- Holds the outer shaft seal of a vacuum pump, where the shaft leaves the oil for the coupling.
- Datum: shaft axis and the end face of the iron oil pump housing, x = 0, motor toward +x.
- Housing: a register 42 mm across and 4 deep, true to the shaft; screws M5 on a radius of 31 mm, at 90, 210 and 330° clockwise from the top, seen from the motor. The joint must be oil-tight.
- Shaft: 20 mm, from x = -4 to 12, at 1,440 rpm.
- Seal: 20 × 35 × 7 mm, pressed in. Oil pushes it toward the motor with up to 0.7 bar gauge, an estimate.
- Coupling hub: 40 mm across, from x = 12.
- For assembly the part passes through a 74 mm hole.
- Warms by 45 K in service; mineral oil on one side, air on the other.
- Quantity: 3,000 a year.

The seal's lip needs to run true to the shaft, and the oil must not push the seal out. Both come from one turned aluminium ring, with spigot and seal seat cut in the same holding. The load is small: 0.07 MPa on the seal's 648 mm² is 45 N.

The spigot is 41.96 mm across and 3 long, in a 42 mm register. Over 45 K aluminium grows about 0.023 mm more than the iron round it, so the 0.04 mm of play doesn't close.

The seal goes in from the oil side, through a short lead-in, and stops on a shoulder 2 mm thick with a 27 mm hole. Oil pressure only presses it harder against that shoulder.

The flange is 73 mm across, so it passes the 74 mm hole, and 9 mm thick, which leaves 3 mm to the coupling hub. An O-ring groove in its joint face lies inside the three screw holes, so oil can't escape along the screws.

The model, in build123d:

```python
"""Seal carrier. Its x runs toward the motor, with the housing's end face, the brief's x = 0, at x = 18."""

import math
from typing import NamedTuple
from build123d import *

INCH = 25.4
GROOVE_W, GROOVE_H = 5 / 32 * INCH, 2.3  # face groove for a cord of 3


def polar(r, angle, z=0):
    """(y, z) at an angle from the top toward +y."""
    return r * math.sin(math.radians(angle)), z + r * math.cos(math.radians(angle))


OUTER_SEAL_D = 35
HOUSING_D, HOUSING_L, CARRIER_L, HOUSING_SEAL_D, HOUSING_SEAL_W, HOUSING_SEAL_H = 74, 18, 9, 50.5, 1 / 8 * INCH, 1.5
REGISTER_D, REGISTER_L = 42, 3  # the seal carrier's spigot in the housing
HOUSING_SCREWS = [polar(31, a) for a in (90, 210, 330)]
PX = (1, 0, 0)
LEAD_SLOPE = math.tan(math.radians(30))


class Holes(NamedTuple):
    """Like holes: drill (pointed), flat (flat floor), ream, or tap (d and pitch of the thread). lead: width of a 30 degree lead-in for a seal."""
    name: str
    kind: str
    way: tuple
    places: list
    d: float
    depth: float
    pitch: float = 0
    lead: float = 0

    @property
    def pilot(self):
        """Diameter and full depth of the drill that goes first."""
        if self.kind == "tap":
            return round(self.d - self.pitch, 1) if self.d < 14 else round(2 * (self.d - self.pitch)) / 2, self.depth + 2 * self.pitch
        return (self.d - (0.2 if self.d < 13 else 0.5), self.depth + 1) if self.kind == "ream" else (self.d, self.depth)

    @property
    def point(self):
        """Height of that drill's tip."""
        return 0.3 * self.pilot[0] if self.kind in ("drill", "tap") and self.pilot[0] <= 25 else 0


def at_x(x, places):
    return [(x, y, z) for y, z in places]


def drill(table):
    """Cuts a table of holes in the part being built."""
    for holes in table:
        (pilot, deep), r = holes.pilot, holes.d / 2
        step = [(r, holes.depth), (pilot / 2, holes.depth)] if pilot < holes.d else []
        mouth = [(r + holes.lead, 0), (r, holes.lead / LEAD_SLOPE)] if holes.lead else [(r, 0)]
        tool = turned([(0, 0), *mouth, *step, (pilot / 2, deep), (0, deep + holes.point)])
        add([Plane(place, z_dir=holes.way) * tool for place in holes.places], mode=Mode.SUBTRACT)


def prism(outline, start, end, taper=0, plane=Plane.YZ):
    """An outline drawn out along the plane's normal, narrowing toward its end."""
    with BuildPart() as body:
        with BuildSketch():
            add(outline)
        extrude(amount=end - start)
    solids = body.solids()
    if taper:
        solids = [s.draft([f for f in s.faces() if abs(f.normal_at().Z) < 0.5], Plane.XY, math.copysign(taper, end - start)) for s in solids]
    return plane.offset(start) * Part(solids)


def turned(profile, plane=Plane.XY):
    """A profile of (radius, height) revolved about the plane's normal."""
    with BuildPart() as body:
        with BuildSketch(Plane.XZ):
            with BuildLine():
                Polyline(*profile, close=True)
            make_face()
        revolve(axis=Axis.Z)
    return plane * body.part


def disc(d, *places, bore=0):
    with BuildSketch() as sketch:
        with Locations(*places or [(0, 0)]):
            Circle(d / 2)
            if bore:
                Circle(bore / 2, mode=Mode.SUBTRACT)
    return sketch.sketch


def groove(x, way, d, place, width=GROOVE_W, deep=GROOVE_H):
    return prism(disc(d + width, place, bore=d - width), x, x + way * deep)


CARRIER_FROM, CARRIER_END = HOUSING_L - REGISTER_L, HOUSING_L + CARRIER_L
OUTER_SEAL_X = CARRIER_END - 2  # the shoulder against which the oil presses it
CARRIER_HOLES = [Holes("screws", "drill", PX, at_x(HOUSING_L, HOUSING_SCREWS), 5.5, CARRIER_L + 1)]
CARRIER_OUTSIDE = [(REGISTER_D / 2 - 0.52, CARRIER_FROM), (REGISTER_D / 2 - 0.02, CARRIER_FROM + 0.5), (REGISTER_D / 2 - 0.02, HOUSING_L),
                   (HOUSING_D / 2 - 0.5, HOUSING_L), (HOUSING_D / 2 - 0.5, CARRIER_END)]
CARRIER_INSIDE = [(13.5, CARRIER_END), (13.5, OUTER_SEAL_X), (OUTER_SEAL_D / 2, OUTER_SEAL_X), (OUTER_SEAL_D / 2, CARRIER_FROM + 1.2), (OUTER_SEAL_D / 2 + 0.4, CARRIER_FROM)]

with BuildPart() as carrier:
    add(turned(CARRIER_OUTSIDE + CARRIER_INSIDE, Plane.YZ))
    add(groove(HOUSING_L, 1, HOUSING_SEAL_D, (0, 0), HOUSING_SEAL_W, HOUSING_SEAL_H), mode=Mode.SUBTRACT)
    drill(CARRIER_HOLES)

result = carrier.part
```
